Along the top of each switchgear door goes a red strip, so that a row of cabinets reads as one line. The door's front is a painted steel pan, 412 wide, with outside bends of 3 mm radius. Measured down from the door's top edge, a relay's front begins at 45.5 and the upper hinge at 52; the strip must stay clear of both. The door's front isn't drilled there. Neighbouring doors stand 8 apart and swing open 105°. The strip carries no load but its own weight. It is wiped clean now and then, indoors. 1200 a year.

This is a colour band with no mechanical duty, so a plain rectangle is enough: 404 × 32 × 2, laser-cut from red acrylic sheet. The colour goes right through, so the cut edges are red too and a scratch doesn't show another layer. The laser leaves them smooth, with no second operation.

At 404 long it stops 4 short of each side of the door. That keeps its ends on the flat, 1 inside the bends, and away from the next door. Its top is flush with the door's top edge, and at 32 high it ends 13.5 above the relay.

It is bonded on, as there can be no screws. The upper 3 mm hang over the bend, which leaves 404 × 29 = 11,700 mm² to glue. The strip weighs about 31 g, or 0.3 N, which hardly loads the joint. Warmth and cold load it more: acrylic grows by about 0.07 mm per metre and kelvin, steel by 0.012, so over 25 K the strip's length changes by 0.6 more than the door's, or 0.3 at each end. A rigid glue could crack or bow the strip, so the bond is a soft acrylic foam tape, 0.5 thick, which gives that much in shear.

CAD program (OpenSCAD, mm):

```openscad
// Header plate, seen from the front. The origin is the middle of its back; the door's top edge is at y = 16.

$fn = 96;

WIDTH = 420;
GAP = 4;  // from a panel's side to its door
HEADER_HIGH = 32;

wide = WIDTH - 4 * GAP;
high = HEADER_HIGH;
thick = 2;

translate([-wide / 2, -high / 2, 0])
    cube([wide, high, thick]);
```
